- One person lifts a heavy-lift drone by this handle, in work gloves. The craft weighs up to 18 kg with its batteries.
- Datum: midway between the two fixing screws, on the seats. The craft's balance point lies 102 behind it, toward the tail, and about 140 below.
- Seats: two flat recesses in the lid, 38.6 long and 22.6 wide, centred at x ±60.
- Fixing: M5 screws from above, into metal pillars whose tops lie 5.5 below the seats and whose threads are 10 deep, less a recess for an O-ring at the top, 9 across and 1.15 deep.
- Finger room: a well in the lid, 100 long and 66 wide, centred 8 behind the datum, with its floor 33 below the seats.
- Outdoors, in sun, rain and frost.
- 60 a year.

A hand wants a rounded, slightly thicker middle, and the screws want flat feet. Sintering PA12 gives both in one piece, and nylon is not cold to hold.

The handle is a low bow. Its section is 22 × 16 mm at the ends, which fits the recesses, and swells to 26 × 20 mm over the middle 96 mm, where the hand grips. At mid span the underside is 8 mm above the seats, so with the 33 mm well the fingers have 41 mm there. The well leaves 28 mm behind the grip and 12 mm ahead of it, so gloved fingers reach under from behind.

Taken as a beam on its two screws, the grip sees 177 N × 120 / 4 = 5.3 N·m. With its rounded corners that is about 4 MPa, which leaves plenty for a jerk.

The handle does not carry the craft level. It stands 102 mm ahead of the balance point, so a craft lifted by it alone swings tail down by about 35°. The lifter's other hand must hold up the belly's tail edge, 246 mm behind the handle, with 177 N × 102 / 246 = 73 N. The lid's designer is asked to mark the lid so, on the flat behind the finger well: "LIFT BY HANDLE / AND UNDER TAIL", in two lines of letters 8 mm high, sunk 0.6 mm and painted white. The handle reaches 13 mm behind its screws and the well 41 mm, so the handle leaves the marking in sight.

Each screw clamps a pad 18 mm across and 7 mm thick, with its head sunk in a 10.5 mm hole, away from the glove. An M5 × 20 screw then passes 12.5 mm of plastic and has 7.5 mm in the pillar, 6.35 mm of it in thread below the O-ring's recess. The bow is cut off flat at the seats.

The model, in CadQuery:

```python
"""Handle."""

import math

import cadquery as cq

CLEAR = {3: 3.4, 4: 4.5, 5: 5.5}
BUTTON_HEAD = {3: (5.7, 1.65, 2), 4: (7.6, 2.2, 2.5), 5: (9.5, 2.75, 3)}  # ISO 7380: across, high, key
HANDLE_SPAN = 150
HANDLE_TOP = 572
HANDLE_SECTION = (22, 16)
HANDLE_SWELL = 2
HANDLE_SWELL_L = 96
HANDLE_BOLT_X = 60
HANDLE_SEAT = 546
HANDLE_PAD_D = 18
HANDLE_GRIP = 7

crown = HANDLE_TOP - HANDLE_SEAT - HANDLE_SECTION[1] / 2
rise = crown + 1  # the bow's ends lie 1 below the seat
bow_r = ((HANDLE_SPAN / 2) ** 2 + rise**2) / (2 * rise)


def bar(width, height, corner, angle):
    """A rounded section swung along the bow, centred on its crown."""
    return (
        cq.Workplane("YZ", origin=(0, 0, crown))
        .placeSketch(cq.Sketch().rect(width, height).vertices().fillet(corner))
        .revolve(angle, (0, -bow_r), (1, -bow_r))
        .rotate((0, 0, crown - bow_r), (0, 1, crown - bow_r), -angle / 2)
    )


bow = bar(*HANDLE_SECTION, 6, 2 * math.degrees(math.asin(HANDLE_SPAN / 2 / bow_r)))
grip = bar(
    *[size + 2 * HANDLE_SWELL for size in HANDLE_SECTION],
    6 + HANDLE_SWELL,
    math.degrees(HANDLE_SWELL_L / bow_r),
)
above_seat = cq.Workplane("XY").box(2 * HANDLE_SPAN, 100, 100, centered=(True, True, False))
pads = (
    cq.Workplane("XY")
    .rarray(2 * HANDLE_BOLT_X, 1, 2, 1)
    .circle(HANDLE_PAD_D / 2)
    .extrude(HANDLE_GRIP)
)

handle = (
    bow.union(grip)
    .intersect(above_seat)
    .union(pads)
    .copyWorkplane(cq.Workplane("XY", origin=(0, 0, HANDLE_GRIP + HANDLE_SECTION[1])))
    .rarray(2 * HANDLE_BOLT_X, 1, 2, 1)
    .cboreHole(CLEAR[5], BUTTON_HEAD[5][0] + 1, HANDLE_SECTION[1])
)

result = handle
```
